A sweeper's litter drawer, 21 kg empty and 71 kg full, hangs on two small rollers a side, 30 mm across, and this track under them has to hold it up against a foam seal when shut and set it down on its castors as it is pulled out. From the front roller's axle when shut, rearward and up positive, the rear roller's lies at (388, −10); the drawer must sink at least 5 within the first 40 of the pull, and its castors, whose axles lie at (350, −334), by 25.5 within 100, to reach the ground. The track is carried by a steel wall whose lower edge rises from (320, −127) to (470, 3), and which has a window from (−10, −122) to (180, −12); the drawer's side is 23 from that wall with 5 of play each way, the rollers fill 5.75 to 22.75 of the gap, each track takes 350 N, and 400 are needed a year.

The track is a cam, so its upper edge does all the work. Cut by laser from 15.88 mm S235 plate, it needs no machining and is welded flat to the wall.

The front roller sits on a step 10 higher than the level part. It leaves this step between 8 and 38 mm of pull, which frees the seal. The rear roller starts 7 before a ramp that falls 32 over 80. The castors lie 38 ahead of this roller and the front has sunk only 10, so it must sink 27.5 to set them down, which takes about 79 of pull. It sinks 31 before it reaches the ramp's rounded end, and the 3 to spare at the castors lets the rollers come clear on slightly lower ground. Pushing the empty drawer back up takes about 206 N × 0.4 = 82 N.

The thickness is set from both sides. With the drawer 5 off centre, the rollers still have 5 mm of track, and the drawer's side still clears it by 2.

The end of the ramp overhangs the wall by about 50 mm. There 350 N gives about 25 MPa in a section 17 deep. Further forward the track bridges the wall's window, and its front end has 12 mm of wall to be welded to. 350 N in the middle of these 190 mm gives about 19 MPa in a section 18 deep.

The part in CadQuery (millimetres):

```python
"""Runner. A cam for the hopper's rollers. In the first 40 of the pull the hopper sinks off its seals, by 80 it stands on its castors, and the ramp lifts it again on the way in.
x points rearward and z up; the front roller's axle, with the hopper shut, lies at x = -120, z = 412."""

import cadquery as cq

GUIDE_D = 30
GUIDES = {"front": (-120, 412), "rear": (268, 402)}  # small rollers on each side
RUNNER_T, RUNNER_H, RUNNER_RAMP = 15.88, 18, (80, 32)  # length and fall of the ramp at its end

(x0, seat), (x1, flat) = ((x, z - GUIDE_D / 2) for x, z in (GUIDES["front"], GUIDES["rear"]))
knee, (run, fall) = x1 + 7, RUNNER_RAMP
points = [
    (x0 - 22, seat, 3),
    (x0 + 8, seat, 20),
    (x0 + 38, flat, 20),
    (knee, flat, 20),
    (knee + run, flat - fall, 6),
    (knee + run - 6, flat - fall - RUNNER_H + 2, 6),
    (knee - 4, flat - RUNNER_H, 10),
    (x0 - 22, flat - RUNNER_H, 3),
]

runner = cq.Workplane("XZ").polyline([(x, z) for x, z, r in points]).close().extrude(RUNNER_T)
for x, z, r in points:
    runner = runner.edges(cq.selectors.NearestToPointSelector((x, -RUNNER_T / 2, z))).fillet(r)

result = runner
```
